The pod under a drone's wing has thin plastic shells and needs a cross frame at x = 84 to 87 mm, to hold their shape and to carry the rear of two sliding trays. z is height above the ground, y is from the middle.

- Pod inside, at x = 87: lowest point z = 89.5; half an ellipse up to the full width of 138 mm at z = 156; upright sides above. It is slightly roomier at x = 84.
- Electronics deck: 1 mm sheet, 128 mm wide, underside at z = 152.
- Battery tray: 1 mm sheet, 84 mm wide, underside at z = 106. It presses down with 12 N in a hard landing. Both slide in from the front.
- Two upright rails, 3 mm thick, at y = ±18.5, end in the frame with their undersides at z = 97.
- Leads run along the sides out to y = ±57, and the wing's drives come down to z = 200.
- 20 a year.

Everything this frame holds arrives edge-on, so a flat plate with slots does the job: 3 mm plywood, laser cut and varnished, and bonded to the shells.

It is a U about 10 mm wide. The outline follows the pod at x = 87, the tighter of its two faces, because a square-cut edge has to fit there; glue fills the small gap in front. The sides reach inward to y = 59 and leave the leads free. The top is cut off at z = 180, 20 mm below the drives.

Deck and tray each get a slot 1.4 mm high and 0.2 mm wider than the sheet on each side, enough to slide in by hand without rattling far. Beside the deck's slot 4.6 mm of plywood remains, but beside the tray's, where the belly curves in, only 1.9 mm. The tray rests below that neck, on the part bonded to the belly; but while the frame is loose, 1 N sideways at the top of a side, 75 mm higher, would bend the neck of an open U to over 40 MPa, about what plywood bears. So a bar across the top, from z = 170 to 180, is cut in one with the frame. Both necks then share the push, and the stiff corners at the bar take most of the bending, which leaves each neck well under 20 MPa. The bar is sawn off from above, flush with the sides at y = ±59, once both shells are bonded and before the deck goes in. Above each slot the opening is relieved for 9 mm, to 1.5 mm inside the sheet's edge.

Two notches, 3.15 mm wide with their floor at z = 97, take the rails.

The part in CadQuery (millimetres):

```python
"""Mid frame, drawn flat: x here is the brief's y, y is its height z, and z = 0 is the front face, at the brief's x = 84."""

import math
import cadquery as cq

SIDES = (-1, 1)  # left, right
GLUE = 0.05
PLY = 3
SLOT_PLAY = 0.15
POD_R = 70
POD_WALL = 1
POD_PLAY = 0.2
POD_ROWS = [(-90, 83, 152.9, 153.1, 223), (-40, 83, 152.9, 153.1, 223), (-25, 83, 152.9, 160, 225), (-10, 83, 152.9, 180, 238), (5, 83, 152.9, 203, 250), (20, 83, 152.9, 224, 260), (45, 84, 153, 248, 274),
            (90, 89, 156, 270, 292), (145, 105, 170, 288, 308), (200, 135, 195, 296, 316), (260, 180, 228, 298, 318), (320, 224, 253, 298, 318), (387, 262, 270, 298, 318)]
FRAME_WEB = 9
MID_FRAME_X = 84
MID_FRAME_TOP = 180
BAR_H = 10
RAIL_Y = 18.5
RAIL_FEET = (90, 97)
SHEET_T = 1
DECK_Z = 152
DECK_HALF = 64
TRAY_Z = 106
TRAY_HALF = 42


def pod_row(x):
    """Belly and foot of the flat side at x, on curves that never overshoot the rows."""
    k = max(i for i, row in enumerate(POD_ROWS[:-1]) if row[0] <= max(x, POD_ROWS[0][0]))
    step = POD_ROWS[k + 1][0] - POD_ROWS[k][0]
    t, heights = (x - POD_ROWS[k][0]) / step, []
    for column in (1, 2):
        rates = [(b[column] - a[column]) / (b[0] - a[0]) for a, b in zip(POD_ROWS, POD_ROWS[1:])]
        slopes = [rates[0], *(2 * p * q / (p + q) if p * q > 0 else 0 for p, q in zip(rates, rates[1:])), rates[-1]]
        a, b = POD_ROWS[k][column], POD_ROWS[k + 1][column]
        heights.append(a + (b - a) * t * t * (3 - 2 * t) + step * t * (1 - t) * (slopes[k] * (1 - t) - slopes[k + 1] * t))
    return heights


def pod_section(x, inset):
    """An elliptic belly with flat sides up to the frame's top, drawn flat with x across the pod and y up."""
    (belly, foot), ahead, behind = pod_row(x), pod_row(x - 1), pod_row(x + 1)
    lift = inset * math.hypot(1, (behind[0] - ahead[0]) / 2)
    half = POD_R - inset
    return (
        cq.Workplane("XY")
        .moveTo(-half, foot)
        .ellipseArc(half, foot - belly - lift, 180, 360)
        .lineTo(half, MID_FRAME_TOP)
        .lineTo(-half, MID_FRAME_TOP)
        .close()
    )


def guide_slots():
    slots = cq.Workplane("XY")
    for z, half in ((DECK_Z, DECK_HALF), (TRAY_Z, TRAY_HALF)):
        middle = cq.Workplane("XY", origin=(0, z + SHEET_T / 2, 0))
        slots = slots.add(
            middle.rect(2 * (half + POD_PLAY), SHEET_T + 2 * POD_PLAY)
            .extrude(PLY)
            .union(middle.box(2 * half - 3, 10, PLY, centered=(True, False, False), combine=False))
        )
    return slots.combine()


bar = cq.Workplane("XY").center(0, MID_FRAME_TOP - BAR_H / 2).rect(2 * (POD_R - FRAME_WEB), BAR_H).extrude(PLY)
rail_slots = (
    cq.Workplane("XY")
    .pushPoints([(side * RAIL_Y, RAIL_FEET[1] + FRAME_WEB) for side in SIDES])
    .rect(PLY + SLOT_PLAY, 2 * FRAME_WEB)
    .extrude(PLY)
)

frame = (
    pod_section(MID_FRAME_X + PLY, POD_WALL + 2 * GLUE)
    .extrude(PLY)
    .cut(pod_section(MID_FRAME_X + PLY, POD_WALL + FRAME_WEB + 1).extrude(PLY))
    .union(bar)  # spares the necks beside the tray's slot; sawn off once both shells are bonded
    .cut(rail_slots)
    .cut(guide_slots())
)

result = frame
```
